- Closes a robotic mower's sealed lower shell and carries its floating body.
- Datum: seal face z 0, x from the centre line, y from the rear axle, nose negative. Symmetric. Millimetres.
- Tub outline, half: (82,-420) (116,-376) (116,-313) (188,-313) (188,-240) (122,-186) (122,-84) (140,-56) (140,165). Its groove, 4.7 deep and centred 1.7 outside, holds a 5 mm sponge cord.
- Tub pilots for 4.2 screws: (42,-431) (109,-403) (199,-276) (156,-200) (133,-112) (151,70) (86,176).
- Console seats at z 54 on a foam gasket, and its 4.2 screws come from below, inside the gasket: (±42,-9.5) (±56,50) (±56,132). Its 90 × 116 board, centred at y 81, hangs through.
- Lift mechanism reaches z 88 at (0,-98), with an 11 mm pin to be steadied, and again at (0,-200), where its motor cup is 72 across. Antenna screws: (±29,-140), z 101. Receiver's: 80 × 40 about (0,-305), z 8.5.
- Rear posts: (±114,124), seat z 4.4. Front posts: (±150,-275), seat z -20, on 14 mm plungers read magnetically from below. Two 4.2 screws hold each post to the deck, before and behind its middle: 20 away at the rear, 22.5 at the front, where a collar, 26 across in the well, and a rubber boot shut the plunger in.
- Body skirts, 37 across, hang 50 above each post seat and must stop after 10 mm, under 142 N.
- Three magnets on the body, 4 above the lid, are read through it by boards hung beneath: (±117,64), top at z 45.6, and (0,-385), top at z -4. Each has two 2.9 screws 28 apart, along y at the rear and along x at the nose.
- Main board stands at y 150, top edge at z -5; radar at (0,-409), top at z -21. The lid keeps both down. The antenna's lead passes a 12 mm grommet hole at (0,-266).
- Hose-proof, outdoors.
- 30,000 a year.

The lid must keep water out while magnets are read through it, so I mould it in one piece in PP-GF30, 4.4 mm thick. This material hardly swells with water, which keeps the long seal line true.

A tongue 1.3 mm high enters the tub's groove and leaves the 5 mm cord 3.4 mm, a squeeze of 32%. Fourteen clearance holes match the tub's pilots.

The roof rises in steps over what stands beneath it: to z 54 for the console and to z 94 over the lift. The raised walls have 1.5° of draft.

The front plungers slide in wells with closed floors 2.5 mm thick, so the sensors stay on the dry side. Round each post a fence of 57.2 mm bore stops the 37 mm skirt after 10 mm. It rises 58 mm above the post's seat, 8 mm past the skirt's edge. The fences are open toward the middle so that rain drains out.

The part in CadQuery (millimetres):

```python
"""Chassis lid. Here z counts from the lawn, so the brief's seal face, its z 0, lies at z 182; x and y are the brief's."""

import math
import cadquery as cq

SIDES = (-1, 1)
PILOT, CLEAR, BOSS = 3.3, 4.5, 8.5  # for 4.2 thread-forming screws
SMALL_PILOT = 2.3
SMALL_BOSS = 6
SPLIT_Z = 182
SHELL = 4.4
DECK_Z = SPLIT_Z + SHELL
TUB = [(82, -420, 20), (116, -376, 20), (116, -313, 12), (188, -313, 26), (188, -240, 26), (122, -186, 30), (122, -84, 20), (140, -56, 20), (140, 165, 26)]
RIM = 7
SEAL_LINE = 1.7
TONGUE = 1.3
RIM_SCREWS = [(42, -431), (109, -403), (199, -276), (156, -200), (133, -112), (151, 70), (86, 176)]
HOOD = [(62, -358, 20), (88, -300, 40), (88, 159, 14)]
HOOD_Z, POD_Z, TOWER_Z = 202, 236, 276
POD = [(70, -70, 6), (70, 153, 10)]
POD_OPENING = [(48, 2, 6), (48, 143, 6)]
TOWER = [(58, -252, 48), (58, -48, 14)]
TURRET_AT, TURRET_Z = (117, 64), 236
GROMMET_HOLE = 12
MAIN_BOARD = (236, 70)
MAIN_BOARD_Y = 150
MAIN_BOARD_Z = 142
FINGER_X = 102
HALL_HOLES, HALL_GAP, NOSE_HALL_Y = 14, 4, -385
RADAR, RADAR_Y, RADAR_Z = (44, 5, 30), -409, 146
RECEIVER_HOLES = (80, 40)
RECEIVER_Y = -305
RECEIVER_Z = 190.5
ANTENNA_HOLES = 29
ANTENNA_Y = -140
ANTENNA_Z = 283
COAX_AT = (0, -266)
CONSOLE_SEAL = [(-52, -21, 8), (52, -21, 8), (68, 30, 40), (68, 151, 9), (-68, 151, 9), (-68, 30, 40)]
CONSOLE_SCREWS = [(42, -9.5), (56, 50), (56, 132)]
CUT_HIGH = 101.6
CUP_TOP = 157
LIFT_Y = -98
BRIDGE_Z = CUT_HIGH + CUP_TOP
FRONT_POST, REAR_POST = (150, -275, 162), (114, 124, DECK_Z)
POST_SCREWS = 20
COLLAR_SCREWS = 22.5
COLLAR_R = 13
PLUNGER_D = 14
PLUNGER_STEP = -9
PLUNGER_FOOT = -21
FLOAT = 10
SKIRT_R = 18.5
FENCE_Z = 58
FENCE_R = SKIRT_R + FLOAT + 0.12
SKY = 340


def rect(width, length, radius=None, x=0, y=0):
    return [(x + u * width / 2, y + v * length / 2, *([radius] if radius else [])) for u, v in ((-1, -1), (1, -1), (1, 1), (-1, 1))]


def paired(half):
    """The corners or places of the left half, followed by those of the right."""
    return [*half, *((-p[0], *p[1:]) for p in reversed(half))]


def grown(corners, by):
    """An outline moved outward."""
    points = [cq.Vector(c[0], c[1], 0) for c in corners]
    turn = math.copysign(1, sum(a.cross(b).z for a, b in zip(points, points[1:] + points[:1])))
    moved = []
    for k, corner in enumerate(corners):
        a, b = (points[k] - points[k - 1]).normalized(), (points[(k + 1) % len(points)] - points[k]).normalized()
        p = points[k] + cq.Vector(a.y + b.y, -a.x - b.x, 0) * (turn * by / (1 + a.dot(b)))
        moved.append((p.x, p.y, *(max(r + by * math.copysign(1, turn * a.cross(b).z), 0.3) for r in corner[2:])))
    return moved


def outline(corners, z):
    """A closed wire of lines and tangent arcs at height z."""
    points, bends = [cq.Vector(c[0], c[1], z) for c in corners], []
    for k, (p, corner) in enumerate(zip(points, corners)):
        a, b = points[k - 1] - p, points[(k + 1) % len(points)] - p
        half = a.getAngle(b) / 2
        if len(corner) < 3:
            bends.append([p])
            continue
        reach = min(corner[2] / math.tan(half), 0.48 * a.Length, 0.48 * b.Length)
        a, b, radius = a.normalized(), b.normalized(), reach * math.tan(half)
        bends.append([p + a * reach, p + (a + b).normalized() * (radius / math.sin(half) - radius), p + b * reach])
    edges = []
    for k, bend in enumerate(bends):
        edges.append(cq.Edge.makeLine(bends[k - 1][-1], bend[0]))
        if len(bend) > 1:
            edges.append(cq.Edge.makeThreePointArc(*bend))
    return cq.Wire.assembleEdges(edges)


def prism(corners, z0, z1, draft=0):
    """An outline extruded from z0 to z1, narrowing on the way by the draft angle."""
    foot = outline(corners, z0)
    if draft:
        head = outline(grown(corners, -abs(z1 - z0) * math.tan(math.radians(draft))), z1)
        solid = cq.Solid.makeLoft([foot, head], True)
    else:
        solid = cq.Solid.extrudeLinear(foot, [], cq.Vector(0, 0, z1 - z0))
    return cq.Workplane(obj=solid)


def copies(solid, places):
    return cq.Workplane("XY").pushPoints(places).eachpoint(lambda at: solid.moved(at))


def peg(d, z0, z1, draft=0, places=((0, 0),)):
    """A round of diameter d at z0 that runs to z1, narrowing on the way by the draft angle."""
    foot, up, height = cq.Vector(0, 0, z0), cq.Vector(0, 0, math.copysign(1, z1 - z0)), abs(z1 - z0)
    if draft:
        solid = cq.Solid.makeCone(d / 2, d / 2 - height * math.tan(math.radians(draft)), height, foot, up)
    else:
        solid = cq.Solid.makeCylinder(d / 2, height, foot, up)
    return copies(solid, places)


def bore(steps, places):
    """A stepped round through (radius, z) points."""
    section = [(0, steps[0][1]), *steps, (0, steps[-1][1])]
    solid = cq.Workplane("XZ").polyline(section).close().revolve(360, (0, 0, 0), (0, 1, 0)).solids().val()
    return copies(solid, places)


def screw_boss(body, places, tip, root, floor):
    """The body with drafted bosses and their pilot holes, from the tip down to the floor."""
    return body.union(peg(SMALL_BOSS, tip, root, -0.7, places)).cut(peg(SMALL_PILOT, tip, floor, 0.55, places))


HALL_SCREWS = [
    *(([(side * TURRET_AT[0], TURRET_AT[1] + end * HALL_HOLES) for end in SIDES], TURRET_Z - SHELL - HALL_GAP) for side in SIDES),
    ([(end * HALL_HOLES, NOSE_HALL_Y) for end in SIDES], SPLIT_Z - HALL_GAP),
]
RECEIVER_SCREWS = rect(*RECEIVER_HOLES, y=RECEIVER_Y)
ANTENNA_SCREWS = paired([(ANTENNA_HOLES, ANTENNA_Y)])
POST_SEATS = [(side * post[0], *post[1:]) for post in (REAR_POST, FRONT_POST) for side in SIDES]
POST_FIXINGS = [(x, y + side * reach) for (x, y, _), reach in zip(POST_SEATS, (POST_SCREWS, POST_SCREWS, COLLAR_SCREWS, COLLAR_SCREWS)) for side in SIDES]


def lid_form(depth):
    """The raised parts of the lid, or the surface that lies so deep within their wall."""
    form = cq.Workplane("XY")
    for plan, top in ((paired(HOOD), HOOD_Z), (paired(POD), POD_Z), (paired(TOWER), TOWER_Z)):
        form = form.union(prism(grown(plan, -depth), top - depth, SPLIT_Z, -1.5))
    for side in SIDES:
        form = form.union(prism(grown(rect(74, 48, 6, side * (TURRET_AT[0] - 26), TURRET_AT[1]), -0.75 * depth), TURRET_Z - depth, SPLIT_Z, -1.5))
    return form


def fence(top, place):
    """The ring round a post that ends the body's float."""
    return peg(2 * FENCE_R + 5, top, DECK_Z - 1, -0.55, [place]).cut(peg(2 * FENCE_R, top, DECK_Z - 1, 0.55, [place]))


# open toward the middle, so that they drain
fences = cq.Workplane("XY")
for x, y, z in POST_SEATS:
    fences = fences.union(fence(z + FENCE_Z, (x, y)))
fences = fences.cut(prism(rect(2 * REAR_POST[0] - 38, 80, y=REAR_POST[1]), DECK_Z - 1, SKY, -1))
fences = fences.cut(prism(rect(2 * FRONT_POST[0], 8, y=FRONT_POST[1]), DECK_Z - 1, SKY, -1))

lid = (
    prism(grown(paired(TUB), RIM), SPLIT_Z, DECK_Z, 1)
    .union(peg(12, SPLIT_Z, DECK_Z, 1, paired(RIM_SCREWS)))
    .union(lid_form(0))
    .cut(lid_form(SHELL))
)

# tongue that presses the cord seal
tongue = prism(grown(paired(TUB), SEAL_LINE + 1.2), SPLIT_Z, SPLIT_Z - TONGUE).cut(
    prism(grown(paired(TUB), SEAL_LINE - 1.2), SPLIT_Z, SPLIT_Z - TONGUE)
)
lid = lid.union(tongue).cut(peg(CLEAR, SPLIT_Z, DECK_Z, places=paired(RIM_SCREWS))).union(fences)

# wells for the front posts; their floors stay closed, and collar and boot shut their mouths
seat = FRONT_POST[2]
wells = [p[:2] for p in POST_SEATS[2:]]
lid = lid.union(
    bore(
        [(10, seat + PLUNGER_FOOT - 3), (10.4, seat + PLUNGER_STEP - 3), (12.7, seat + PLUNGER_STEP - 3), (12.9, seat - 3.3), (COLLAR_R + 2.6, seat - 3.3), (COLLAR_R + 3, SPLIT_Z), (COLLAR_R + 3, DECK_Z)],
        wells,
    )
).cut(
    bore(
        [(PLUNGER_D / 2 + 0.15, seat + PLUNGER_FOOT - 0.5), (PLUNGER_D / 2 + 0.25, seat + PLUNGER_STEP), (9.8, seat + PLUNGER_STEP), (10, seat - 0.3), (COLLAR_R - 0.1, seat - 0.3), (COLLAR_R + 0.2, DECK_Z - 0.4), (COLLAR_R + 0.6, DECK_Z)],
        wells,
    )
)
lid = lid.union(peg(BOSS, DECK_Z - 13, DECK_Z - 1, -1, POST_FIXINGS)).cut(peg(PILOT, DECK_Z, DECK_Z - 11, 0.55, POST_FIXINGS))

# sensor boards, receiver, antenna
for screws, z in HALL_SCREWS:
    lid = lid.union(peg(SMALL_BOSS, z + 9.5, z + 6, -1, screws))
    lid = screw_boss(lid, screws, z, z + HALL_GAP + 1, z + 7.2)
lid = screw_boss(lid, RECEIVER_SCREWS, RECEIVER_Z, HOOD_Z - 2, HOOD_Z - SHELL)
lid = screw_boss(lid, ANTENNA_SCREWS, ANTENNA_Z, TOWER_Z - 1, TOWER_Z - 1)
lid = lid.cut(peg(GROMMET_HOLE, HOOD_Z - SHELL, HOOD_Z, places=[COAX_AT]))

# socket that steadies the lift's bridge
lid = lid.union(peg(15.6, BRIDGE_Z + 8.5, TOWER_Z - SHELL, -1, [(0, LIFT_Y)])).cut(
    bore([(6.5, BRIDGE_Z + 8.5), (5.75, BRIDGE_Z + 9.5), (5.65, TOWER_Z - SHELL)], [(0, LIFT_Y)])
)

# console opening, inside a lip that locates the gasket
lip = prism(grown(CONSOLE_SEAL, -4.7), POD_Z, POD_Z + 1.5).cut(prism(grown(CONSOLE_SEAL, -6.5), POD_Z, POD_Z + 1.5))
lid = (
    lid.union(lip)
    .cut(prism(paired(POD_OPENING), POD_Z - SHELL, POD_Z))
    .cut(peg(CLEAR, POD_Z - SHELL, POD_Z, places=paired(CONSOLE_SCREWS)))
)

# fingers that hold the main board and the radar down
for side in SIDES:
    lid = lid.union(prism(rect(2.6, 12, x=side * FINGER_X, y=MAIN_BOARD_Y), SPLIT_Z + 1, MAIN_BOARD_Z + MAIN_BOARD[1] / 2 + 0.1, 1))
lid = lid.union(prism(rect(14, 2.8, y=RADAR_Y), SPLIT_Z + 1, RADAR_Z + RADAR[2] / 2 + 0.1, 1))

# stiffening ribs on the deck
for y, reach in ((-320, 116), (-230, 150), (-160, 118), (-100, 118), (-20, 136), (16, 136)):
    for side in SIDES:
        lid = lid.union(prism(rect(reach - 84, 2.4, x=side * (reach + 84) / 2, y=y), DECK_Z - 1, DECK_Z + 7, 1))

result = lid
```
